Background: a robot car's body has a front and a rear deck with a gap between them. One rail on each side bridges the gap and carries the roof.

Datum: car centre (x) and ground (z).
- Decks, 3 thick, undersides at z = 66.5, end at x = ±62.4. M3 screws from above at x = ±70 and ±90; tab holes 5.4 by 5.5 at x = ±80.
- Roof, 3 thick, underside at z = 77, ends at x = ±47. Its ears, 7, 13 and 7 wide, cross the rail at x = −32, 0 and 32, each with an M3 screw from above.
- Motor blocks below, tops at z = 52, from x = ±84.5 to ±98.5. They may take load.
- The decks rest on end walls at x = 115 and −107.5.
- Cables pass underneath up to z = 60 within x = ±45.
- Load: 50 N down at the middle.

4,000 a year, screwed together by pupils.

The rail is a beam with nuts in it. I laser-cut it from 5 mm acrylic, thick enough to hold M3 nuts in T-slots, so nothing is glued or tapped.

The weak place is under the outer roof nuts, at x = ±32. The arch over the cables has its crown at z = 65.5 there, and the slot ends at 71.5, so 6 mm is left: 5 × 6² / 6 = 30 mm³. Hung from the end walls alone, the rail would see 24.2 × 83 / 30 = 67 MPa at the front, too near the 70 or so at which acrylic breaks.

So each end gets a toe at z = 52.5, which comes down on the motor block after 0.5 mm. Resting there, it sees 25 × 52.5 / 30 = 44 MPa. In the middle the belly drops to z = 62, where bending is greatest.

The roof's notches are only 0.2 longer than its ears, so they close under load and the roof helps. A tab at each end locates the deck.

CAD program (build123d, mm):

```python
"""Side rail. Drawn flat: y is the height above the ground."""

import math
from build123d import *

SHEET = 3                         # plates that lie flat
UPRIGHT = 5                       # plates that stand and trap nuts
FLOOR_Z = 25                      # underside of the floor; DECK_Z and ROOF_Z are those of the decks and the roof
FLOOR_TOP = FLOOR_Z + SHEET
GRILLE_H = 38.5
DECK_Z = FLOOR_TOP + GRILLE_H
DECK_TOP = DECK_Z + SHEET
ROOF_Z = 77
ROOF_TOP = ROOF_Z + SHEET
TAB = 5
NUT_AF, NUT_H = 5.5, 2.4
NUT_SEAT = 2.1                    # from the plate's edge to the nut
NUT_POCKET = (NUT_AF + 0.3, NUT_H + 0.3)
T_SLOT, T_SLOT_R = (3.2, 5.5), 0.4
RAIL_END, RAIL_FOOT, RAIL_CROWN, RAIL_BELLY = 96, 55.5, 65.5, 62
RAIL_ARCH = [(58.5, RAIL_FOOT), (45, RAIL_CROWN), (19, RAIL_CROWN), (14, RAIL_BELLY)]
RAIL_TOE, RAIL_TOE_GAP = (84, 80), 0.5             # under a hand on the roof, the toes come down on the inner motor blocks
RAIL_SCREW_X = (70, 90)
RAIL_TAB_X = sum(RAIL_SCREW_X) / 2
DECK_EDGE = 57.5
DECK_STEP = 62
ROOF_X = 47
ROOF_EARS = {-32: 7, 0: 13, 32: 7}                 # place: width
EAR_PLAY = 0.2                    # as a rail bends, its notches close on the ears, and the roof takes the thrust
BLOCK_H = 24
SIDES = (1, -1)


def backward(points):
    return [(-x, y) for x, y in reversed(points)]


def round_corners(sketch, points, radius):
    fillet([v for v in sketch.vertices() if any(math.dist((abs(v.X), abs(v.Y)), (abs(x), abs(y))) < 0.01 for x, y in points)], radius)


def t_slot():
    """Slot and nut pocket in an upright; the screw enters at the origin and runs toward -y."""
    with BuildSketch(mode=Mode.PRIVATE) as slot:
        Rectangle(*T_SLOT, align=(Align.CENTER, Align.MAX))
        with Locations((0, -NUT_SEAT)):
            Rectangle(*NUT_POCKET, align=(Align.CENTER, Align.MAX))
        fillet(slot.vertices().group_by(Axis.Y)[0], T_SLOT_R)
        round_corners(slot, [(NUT_POCKET[0] / 2, NUT_SEAT + NUT_POCKET[1])], T_SLOT_R)
    return slot.sketch


sole = FLOOR_TOP + BLOCK_H + RAIL_TOE_GAP
half = [(ROOF_X, ROOF_TOP), (DECK_EDGE, DECK_TOP), (DECK_STEP, DECK_TOP), (DECK_STEP, DECK_Z), (RAIL_END, DECK_Z),
        (RAIL_END, sole), (RAIL_TOE[0], sole), (RAIL_TOE[1], RAIL_FOOT), *RAIL_ARCH]
with BuildPart() as plate:
    with BuildSketch() as outline:
        Polygon(*(half + backward(half))[::-1], align=None)
        round_corners(outline, [(RAIL_END, sole), *RAIL_ARCH[1:3]], 2)
        with Locations(*[(s * RAIL_TAB_X, DECK_Z + SHEET / 2) for s in SIDES]):
            Rectangle(TAB, SHEET)
        for x, width in ROOF_EARS.items():
            with Locations((x, ROOF_Z + SHEET / 2)):
                Rectangle(width + EAR_PLAY, SHEET, mode=Mode.SUBTRACT)
        with Locations(*[(x, ROOF_Z) for x in ROOF_EARS], *[(s * x, DECK_Z) for x in RAIL_SCREW_X for s in SIDES]):
            add(t_slot(), mode=Mode.SUBTRACT)
    extrude(amount=UPRIGHT)

result = plate.part
```
